- Job: join a leg servo's output to the next joint of a walking robot. Two of these pieces, back to back and turned 90° to each other, set two servo axes 50.6 mm apart.
- Datum: the servo's axis. The joint face between the two pieces is 25.3 mm from it.
- The servo has a driven disc and a free disc, 19 mm across, outer faces 50 mm apart. Each has an M3 centre thread and four M2 threads on a 14 mm circle.
- The servo's case and its holder turn between the discs. Over 41.4 mm of shaft length they come up to 15 mm from the axis towards the joint face, and over the middle 31 mm up to 19 mm.
- A cable plug, 8 × 6 mm, must pass through the joint.
- Loads: 3.43 N m stall torque on the driven disc; 2.3 N m across the shaft in walking.
- Needed: 7,200 a year, for dry rooms.

Holding both discs turns the 2.3 N m into a pair of 46 N forces, so the piece is a fork. At 7,200 a year I stamp it in a progressive die from 2.5 mm aluminium: a plain 22 mm strip with four parallel bends.

Square corners would leave the most room inside, but sloped shoulders shorten the flat back. At 40° they still leave 15.6 mm beside the turning holder, which needs 15, and 19.9 mm at the edges of its middle part, which needs 19. The inside is 50.4 mm wide, so the fork slides over the discs after coating, and close-fit screws locate it and draw it shut.

The back has four M2 holes on a 13 mm square, a pattern that still matches when the second fork is turned 90°. The two backs are 5 mm thick together, so M2 × 8 screws and nuts join them; the screws' ends stay 25.3 + 2.5 − 8 = 19.8 mm from the axis, clear of the holder. The 11 mm hole between them passes the plug, whose diagonal is 10 mm. I ask the cable's designer for a split grommet that suits this hole in a 5 mm panel.

At stall each M2 disc screw carries 3,430/(4 × 7) = 122 N. Twist in the strip is the weak point and needs a bench test. The driven side takes the stall torque alone. In 2 mm sheet that would be 3,430/(0.314 × 22 × 2²) = 124 MPa in shear, where 5052-H32 yields at about 110 MPa, and the fork could stay twisted after a stall. In 2.5 mm sheet it is 3,430/(0.309 × 22 × 2.5²) = 81 MPa.

CAD program (build123d, mm):

```python
"""Hip fork."""

from math import cos, radians, sin, tan
from build123d import *

THICK = 2.5  # the driven side alone carries the servo's stall torque, as twist
M2_CLOSE, M3_CLOSE = 2.2, 3.2  # close fit: these screws also locate the links
COXA = 50.6
SERVO_PLAY = 0.4
DISC_SPAN = 50
HORN_PCD = 14
HORN_HOLES = [(HORN_PCD / 2, 0), (0, HORN_PCD / 2), (-HORN_PCD / 2, 0), (0, -HORN_PCD / 2)]
FORK_HALF, FORK_W = (DISC_SPAN + SERVO_PLAY) / 2 + THICK, 22
FORK_BACK, FORK_SLOPE = 13, 40  # half the back's height; the shoulders' angle
FORK_CABLE = 11
FORK_HOLES = [(x, y) for x in (6.5, -6.5) for y in (6.5, -6.5)]
FROM_EDGE = (Align.MIN, Align.CENTER)


def polar(length, angle):
    return Vector(length * cos(radians(angle)), length * sin(radians(angle)))


def setback(angle, t):
    """From a bend's outside corner to where the flat begins."""
    return 2 * t * tan(radians(angle) / 2)


def fold(plane, at, heading, width, angle, t, relief=()):
    """Adds a bend to the panel on plane, from the line through at, with a relief on the sides named; returns the flange's plane, x leading away from the bend."""
    root = Plane(plane.location * Location((at[0], at[1], 0), heading))
    if relief:
        with BuildSketch(root) as notch:
            Rectangle(3 * t, width + 2 * t, align=FROM_EDGE)
            with Locations(*[(0, side * (width + t) / 2) for side in relief]):
                Circle(t / 2)
        extrude(notch.sketch, amount=t, dir=root.z_dir, mode=Mode.SUBTRACT)
    with BuildSketch(Plane(root.origin, x_dir=root.y_dir, z_dir=root.x_dir)) as section:
        Rectangle(width, t, align=(Align.CENTER, Align.MIN))
    centre = 2 * t if angle > 0 else -t
    revolve(section.sketch, Axis(root.origin + root.z_dir * centre, root.y_dir * (-1 if angle > 0 else 1)), abs(angle))
    return Plane(root.location * Pos(0, 0, centre) * Rot(0, -angle, 0) * Pos(0, 0, -centre))


def holes(points, d):
    with Locations(*points):
        Circle(d / 2, mode=Mode.SUBTRACT)


back = Plane((COXA / 2, 0, 0), x_dir=(0, 0, 1), z_dir=(-1, 0, 0))
rise, second = FORK_HALF - FORK_BACK, 90 - FORK_SLOPE
flat = FORK_BACK - setback(FORK_SLOPE, THICK)
shoulder_l = rise / cos(radians(FORK_SLOPE)) - setback(FORK_SLOPE, THICK) - setback(second, THICK)
axis = COXA / 2 - rise * tan(radians(FORK_SLOPE)) - setback(second, THICK)
with BuildPart() as fork:
    with BuildSketch(back):
        Rectangle(2 * flat, FORK_W)
        holes([(0, 0)], FORK_CABLE)
        holes(FORK_HOLES, M2_CLOSE)
    extrude(amount=THICK)
    for heading in (0, 180):
        shoulder = fold(back, tuple(polar(flat, heading)), heading, FORK_W, FORK_SLOPE, THICK)
        with BuildSketch(shoulder):
            Rectangle(shoulder_l, FORK_W, align=FROM_EDGE)
        extrude(amount=THICK)
        cheek = fold(shoulder, (shoulder_l, 0), 0, FORK_W, second, THICK)
        with BuildSketch(cheek):
            Rectangle(axis, FORK_W, align=FROM_EDGE)
            with Locations((axis, 0)):
                Circle(FORK_W / 2)
            holes([(axis, 0)], M3_CLOSE)
            holes([(axis + x, y) for x, y in HORN_HOLES], M2_CLOSE)
        extrude(amount=THICK)

result = fork.part
```
